Three of these cut the grass under a robotic mower. They swing freely from a disc that turns at 3,000 rpm, in either direction.
- The pivots are 80 mm from the disc's axis, and the cut must be 210 mm wide.
- Each pivot is a screw with a shoulder 5.6 mm across and 1 mm high, and a head 10 mm across. The part must swing on it without binding, even with dried sap.
- A fixed skirt surrounds the cutter at radius 109.
- A blade that meets a stone must fold back and cause little damage.
- It works in wet grass and sand, and stays outdoors between cuts.
- The owner changes it with a screwdriver.
- 60,000 a year, plus spares.

To fold away from a stone the blade should be light, and to last it should be hard and resist rust. Hardened 420 stainless, stamped from 0.6 mm strip, gives both.

It is 35 mm long and 18 mm wide. The hole lies 10 mm from one end, so the tip reaches 25 mm beyond the pivot and cuts 2 x (80 + 25) = 210 mm. Straight out, its corners pass 3.6 mm inside the skirt. When it swings back by 20 degrees, one corner points outward and reaches 80 + 26.6 = 106.6 mm. That leaves 2.4 mm, of which the play in the hole takes 0.2 mm, so it still clears.

At about 2.6 g, with its centre at 88 mm, it pulls with 0.0026 x 0.088 x 314² = 23 N. That holds it out in grass, and the steel beside the hole hardly notices it.

The 6 mm hole has 0.4 mm of play on the shoulder, and the shoulder's height leaves another 0.4 mm, so sap does not lock it.

Both long edges are ground at 20 degrees to a land of 0.1 mm. When the disc reverses, the second edge cuts, which doubles the time between changes.

CAD program (CadQuery, mm):

```python
"""Blade. Its origin is the pivot; both long edges cut."""

import math
import cadquery as cq

BLADE = (35, 18, 0.6)
BLADE_EYE = 10
BLADE_HOLE = 6
BLADE_BEVEL = 20
BLADE_LAND = 0.1


def rise(angle):
    return math.tan(math.radians(angle))


length, width, t = BLADE
bevel = (t - BLADE_LAND) / rise(BLADE_BEVEL)
blade = (
    cq.Workplane("YZ", origin=(-BLADE_EYE, 0, 0))
    .polyline([(-width / 2, 0), (width / 2, 0), (width / 2, BLADE_LAND), (width / 2 - bevel, t), (bevel - width / 2, t), (-width / 2, BLADE_LAND)])
    .close()
    .extrude(length)
)
blade = blade.cut(cq.Workplane("XY").circle(BLADE_HOLE / 2).extrude(t))

result = blade
```
